On top of an inspection robot's shell, a cover surrounds the lift's column and carries the parts that people touch and hear.

Datum: column axis, x forward; heights from a flat platform on the shell.
- Platform: x -190 to 43, 94 mm wide, with two openings that rain must not reach. Round it the shell lies lower and falls away rearward.
- M4 screws come up through the platform at (-38, ±36) and (-179, ±34).
- Column: 72 mm across, with an O-ring 74 mm over its outside at height 53. It comes down through the fitted cover from above, with the ring on it.
- One speaker each side, 54 mm across and 18 mm deep, centred at x -92, height 33. Each sits behind a 104 x 66 mm grille held by four 2.9 mm tapping screws on 94 x 56 mm.
- Two 6 mm microphones, one facing each side.
- An emergency stop button with a 16 mm body, on top behind the column, reachable from both sides; allow 100 N.
- The lift's housing begins at height 83.
- An antenna's pad rises from the shell on the right, at (-266, -76): 28 mm across at height -26, with sides that lean out 15 degrees to a 3 mm radius at the foot.
- Outdoors. 100 a year.

Speaker seats, screw bosses, a seal bore and a lower edge that follows a curved shell all belong in one cover. At 100 a year no mould pays for that, so it is laser-sintered in PA12 with 3 mm walls, and painted.

The skirt is 110 to 120 mm wide, tapers at the front with the platform, and hangs outside it all round, so water runs down past the platform's edge. It ends 0.6 mm above the shell and follows its slope. Beside the antenna's pad that would be too little: the radius at the pad's foot stands about 1.2 mm high at the skirt's outer face, and the two would collide by about 0.6 mm. A notch in the skirt's lower edge, 3 mm high and 20 mm long, clears the pad there by about 0.8 mm. Round the column stands a sleeve with a 73 mm bore, which squeezes the 74 mm O-ring by 0.5 mm on each side. At the front, where the top is lowest, a flare of 8 degrees from height 59 would open the bore's mouth to only 73.3 mm, and its edge would catch the ring as the column comes down. So the bore widens from 73 mm at height 56, just above the ring's seat, to 75 mm at height 60, and stays 75 mm wide above that. This thins the sleeve's wall from 3 to 2 mm at the mouth.

Four 12 mm posts take brass M4 inserts, so the cover can come off repeatedly without wearing threads in nylon. Each speaker sits 2 mm deep in a raised ring, and the grille screws bite into 8 mm bosses.

The top is at height 73, and steps down to 60 at the column, which leaves room under the lift's housing. The stop button stands at the rear of this top.

The part in CadQuery (millimetres):

```python
"""Plinth. X = 0 is the robot's middle, 34 behind the column's axis; Z is the height over the floor, and the platform lies at 462."""

import math
import cadquery as cq

INSERT_D, INSERT_L = 5, 8  # brass insert M4
TAPPING_PILOT = 2.3  # for 2.9 mm screws in plastics


def lean(height, angle):
    return height * math.tan(math.radians(angle))


def grid(xs, ys):
    return [(x, y) for x in xs for y in ys]


def both(v):
    return -v, v


def shifted(spots, by):
    return [(x + by[0], y + by[1]) for x, y in spots]


def mirrored(half):
    """A whole outline from its half at +y."""
    return [*half, *[(x, -y) for x, y in reversed(half)]]


SWITCH_HOLE = 16.2
SKIN = [(-330, 58, 382, 88, 371, 97, 350), (-288, 70, 403, 106, 390, 115, 364), (-235, 78, 425, 114, 407, 123, 370),
        (-195, 84, 441, 118, 419, 125, 371), (-150, 92, 453, 131, 428, 150, 368), (-100, 104, 454, 145, 431, 173, 366),
        (-40, 110, 454, 150, 432, 178, 366), (30, 110, 454, 149, 432, 178, 366), (90, 100, 453, 140, 432, 173, 366),
        (140, 84, 445, 126, 429, 157, 370), (200, 76, 423, 114, 405, 125, 374), (255, 72, 403, 117, 386, 124, 358),
        (316, 68, 380, 122, 358, 127, 332), (376, 66, 357, 122, 346, 127, 322)]
SKIN_LOW, SKIN_DRAFT, SKIN_BLEND, SKIN_STEPS = 270, 1.5, 16, 25
WALL, SEAM, SHELL_PROUD = 3, 1, 2
SHELL_REAR = -278
POST_D = 12
PLINTH_Z, PLINTH_TOP, PLINTH_STEP, PLINTH_HALF = 462, 535, 522, 55
PLINTH_PLAN = mirrored([(86, 31), (79, 41), (2, PLINTH_HALF), (-116, PLINTH_HALF), (-165, 44), (-206, 16)])
PLINTH_SIDE = [(-220, 400), (14, 400), (14, PLINTH_STEP), (-12, PLINTH_TOP), (-220, PLINTH_TOP)]
SPINE_HALF = 60
SPINE_SIDE = [(-118, 400), (-118, 498), (-172, 498), (-232, 452), (-262, 440), (SHELL_REAR, 429), (SHELL_REAR, 400)]
PLINTH_POSTS = [*grid((-4,), both(36)), *grid((-145,), both(34))]
PLINTH_BEVEL, PLINTH_SEAM_X, PLINTH_PORT = 2, -116, (17, 513)
GRILLE_AT = (-58, 495)
GRILLE_SCREWS = grid(both(47), both(28))
SPEAKER_D, SPEAKER_RIM = 54, 2
MIC_AT = (-134, 488)
STOP_X = -184
COLUMN_X = 34
COLUMN_D = 72
COLUMN_GROOVE_Z = (513, 516.8)
COLUMN_PLAY = 1
COLUMN_LEAD = (4, 1)  # the bore's lead-in for the O-ring: its height, and how far it widens on each side
ANTENNA_X, NOTCH_L, NOTCH_H = -232, 20, 3  # the skirt is notched over the foot of the antenna's pad


def grown(points, by):
    """A polygon's corners, with every side moved outward."""
    sense = math.copysign(1, sum(p[0] * q[1] - q[0] * p[1] for p, q in zip(points, [*points[1:], points[0]])))
    out = []
    for p, q, r in zip([points[-1], *points], points, [*points[1:], points[0]]):
        a, b = (cq.Vector(v[1] - u[1], u[0] - v[0]).normalized() * sense for u, v in ((p, q), (q, r)))
        move = (a + b) * (by / (1 + a.dot(b)))
        out.append((q[0] + move.x, q[1] + move.y))
    return out


def skin_row(x, rows=SKIN):
    """The skin's sizes at x, on curves through its rows that never overshoot them."""
    k = max(0, min(len(rows) - 2, sum(row[0] <= x for row in rows) - 1))
    rate = lambda j, i: (rows[j + 1][i] - rows[j][i]) / (rows[j + 1][0] - rows[j][0])

    def slope(j, i):
        p, q = rate(max(j - 1, 0), i), rate(min(j, len(rows) - 2), i)
        return 2 * p * q / (p + q) if p * q > 0 else 0

    h = rows[k + 1][0] - rows[k][0]
    t = (x - rows[k][0]) / h
    return [(1 + 2 * t) * (1 - t) ** 2 * rows[k][i] + t * (1 - t) ** 2 * h * slope(k, i) + t * t * (3 - 2 * t) * rows[k + 1][i] + t * t * (t - 1) * h * slope(k + 1, i) for i in range(1, len(rows[0]))]


def skin_section(x, points, radius):
    """A closed wire across the body at x, with all corners rounded but the first and the last."""
    section = cq.Workplane("YZ", origin=(x, 0, 0)).moveTo(*points[0])
    for p, q, r in zip(points, points[1:], points[2:]):
        corner = cq.Vector(*q)
        a, b = ((cq.Vector(*v) - corner).normalized() for v in (p, r))
        reach = radius / math.tan(a.getAngle(b) / 2)
        start, end = corner + a * reach, corner + b * reach
        section = section.lineTo(start.x, start.y).tangentArcPoint((end.x, end.y), relative=False)
    return section.lineTo(*points[-1]).close().val()


def skin(proud=0.0):
    """The whole body as one solid, larger or smaller all round."""
    sections = []
    for k in range(SKIN_STEPS):
        x = SKIN[0][0] + (SKIN[-1][0] - SKIN[0][0]) * k / (SKIN_STEPS - 1)
        deck, top, shoulder, high, belly, mid = [v + proud * (math.hypot(1, ahead - v) - 1) for v, ahead in zip(skin_row(x), skin_row(x + 1))]  # square to the slope
        half = [(belly + lean(mid - SKIN_LOW, SKIN_DRAFT), SKIN_LOW), (belly, mid), (shoulder, high), (deck, top)]
        points = grown([*half, *[(-y, z) for y, z in reversed(half)]], proud)
        sections.append(skin_section(x, points, SKIN_BLEND + proud))
    return cq.Workplane(obj=cq.Solid.makeLoft(sections))


def plinth_block(inset, low, top):
    block = (
        cq.Workplane("XY", origin=(0, 0, low))
        .polyline(grown(PLINTH_PLAN, -inset)).close()
        .extrude(top - inset - low)
        .edges("|Z").fillet(5 - inset)
    )
    if not inset:
        block = block.faces(">Z").edges().chamfer(PLINTH_BEVEL)
    return block


def plinth_body(inset, low):
    side = cq.Workplane("XZ").polyline(grown(PLINTH_SIDE, -inset)).close().extrude(70, both=True)
    spine = (
        cq.Workplane("XZ")
        .polyline(grown([(x, low if z == 400 else z) for x, z in SPINE_SIDE], -inset)).close()
        .extrude(SPINE_HALF - inset, both=True)
    )
    return (
        plinth_block(inset, low, PLINTH_TOP)
        .intersect(side)
        .union(plinth_block(inset, low, PLINTH_STEP))
        .union(spine)
    )


seam = (
    cq.Workplane("XY", origin=(PLINTH_SEAM_X, 0, 400))
    .box(SEAM, 2 * SPINE_HALF, PLINTH_TOP - 400, centered=(False, True, False))
    .cut(plinth_body(0.8, 385))
)

posts = cq.Workplane("XY", origin=(0, 0, PLINTH_Z)).pushPoints(PLINTH_POSTS).circle(POST_D / 2).extrude(PLINTH_TOP - PLINTH_Z)
sleeve = (
    cq.Workplane("XY", origin=(COLUMN_X, 0, COLUMN_GROOVE_Z[0] - 3))
    .circle((COLUMN_D + COLUMN_PLAY) / 2 + WALL)
    .extrude(PLINTH_TOP - COLUMN_GROOVE_Z[0] + 3)  # round the column's O-ring
    .union(posts)
    .intersect(plinth_body(1, 395))
)

shell = skin(SHELL_PROUD + 0.6)
notch = (
    cq.Workplane("XY", origin=(ANTENNA_X, -SPINE_HALF - 1, 400))
    .box(NOTCH_L, WALL + 2, 70, centered=(True, False, False))
    .intersect(shell.translate((0, 0, NOTCH_H)))
)

plinth = (
    plinth_body(0, 395)
    .cut(seam)
    .cut(plinth_body(WALL, 385))
    .cut(shell)
    .cut(notch)
    .union(sleeve)
)
plinth = plinth.cut(
    cq.Workplane("XY", origin=(0, 0, PLINTH_Z)).pushPoints(PLINTH_POSTS).circle(INSERT_D / 2).extrude(INSERT_L + 3)
)

high, wide = COLUMN_LEAD
column_r = (COLUMN_D + COLUMN_PLAY) / 2
column_bore = (
    cq.Workplane("XZ", origin=(COLUMN_X, 0, 0))
    .polyline([
        (0, 500),
        (column_r, 500),
        (column_r, PLINTH_STEP - high),
        (column_r + wide, PLINTH_STEP),
        (column_r + wide, PLINTH_TOP),
        (0, PLINTH_TOP),
    ])
    .close()
    .revolve(360, (0, 0, 0), (0, 1, 0))
)
plinth = plinth.cut(column_bore)
plinth = plinth.cut(
    cq.Workplane("XY", origin=(STOP_X, 0, PLINTH_TOP - WALL)).circle(SWITCH_HOLE / 2).extrude(WALL)
)


def rods(spots, d, a, b):
    """Round rods along y, from level a to level b."""
    return cq.Workplane("XZ", origin=(0, a, 0)).pushPoints(spots).circle(d / 2).extrude(a - b)


for side in (-1, 1):
    face, screws = side * PLINTH_HALF, shifted(GRILLE_SCREWS, GRILLE_AT)
    plinth = (
        plinth
        .union(rods(screws, 8, face - side * 1, face - side * 11))
        .cut(rods(screws, TAPPING_PILOT, face, face - side * 11))
        .union(rods([GRILLE_AT], SPEAKER_D + 6, face - side * 1, face - side * 5))
        .cut(rods([GRILLE_AT], SPEAKER_D + 0.4, face, face - side * SPEAKER_RIM))
        .cut(rods([GRILLE_AT], SPEAKER_D - 5, face, face - side * 5))
        .cut(rods([PLINTH_PORT], 3, face, face - side * 4))  # only a mark, 1.3 deep: the wall tapers inward here, and the hole does not go through
        .cut(rods([MIC_AT], 14, side * SPINE_HALF, side * (SPINE_HALF - 1.5)))
        .cut(rods([MIC_AT], 6, side * SPINE_HALF, side * (SPINE_HALF - WALL - 1)))
    )

result = plinth
```
